- Fixed pole of a trip solenoid: it attracts a plunger, stops it, and lets a push rod through.
- Datum: the yoke's inner face, y along the solenoid's axis, in mm.
- Yoke: 1.0 thick, with a 3.6 hole on the axis.
- Bobbin: 5.6 bore and 7.2 outside diameter, its end face at y = 0.8.
- Plunger: 5.2 diameter, must stop at y = 5.0.
- Push rod: 1.5 diameter, slides through the core.
- Return spring: 1.9 inside and 2.4 outside diameter, bears on the core's end.
- Load: up to about 35 N of magnetic pull towards the plunger. Nothing but bobbin and yoke can hold the core.
- -25 to +60 °C, dry.
- 1,000,000 a year.

The core must conduct flux and resist being pulled into the bobbin. It is round and short, so it is cold headed from soft C10C steel, pierced and nickel plated.

A flange 7 mm across and 0.8 mm thick lies between yoke and bobbin. It overlaps the 5.6 mm bore by 0.7 mm all round, so the bobbin's end takes the pull. At 35 N the pressure on that ring is about 2.5 MPa.

In front of the flange a 3.5 mm spigot centres the core in the yoke and ends flush with it. Behind it the 5.5 mm body fills the bobbin's bore up to y = 5.0, where the plunger lands.

The 1.7 mm bore gives the rod 0.1 mm all round. It is smaller than the spring's 1.9 mm inside diameter, so the spring sits on solid metal.

The model, in OpenSCAD:

```openscad
// Core. Its z is the brief's y: z = 0 is the yoke's inner face, and +z points to the plunger.

$fn = 96;

play = 0.1;
yoke_t = 1;
bobbin_bore = 5.6;
core_l = 5;
spigot_d = 3.6;
rod_d = 1.5;
flange_d = 7;  // between yoke and bobbin: it holds the core against the plunger's pull
flange_t = 0.8;
core_d = bobbin_bore - play;
core_bore = rod_d + 2 * play;

// [radius, z]
core = [
    [core_bore / 2, -yoke_t],
    [(spigot_d - play) / 2, -yoke_t],
    [(spigot_d - play) / 2, 0],
    [flange_d / 2, 0],
    [flange_d / 2, flange_t],
    [core_d / 2, flange_t],
    [core_d / 2, core_l - 0.4],
    [(core_d - 0.6) / 2, core_l],
    [core_bore / 2, core_l]
];

rotate_extrude()
    polygon(core);
```
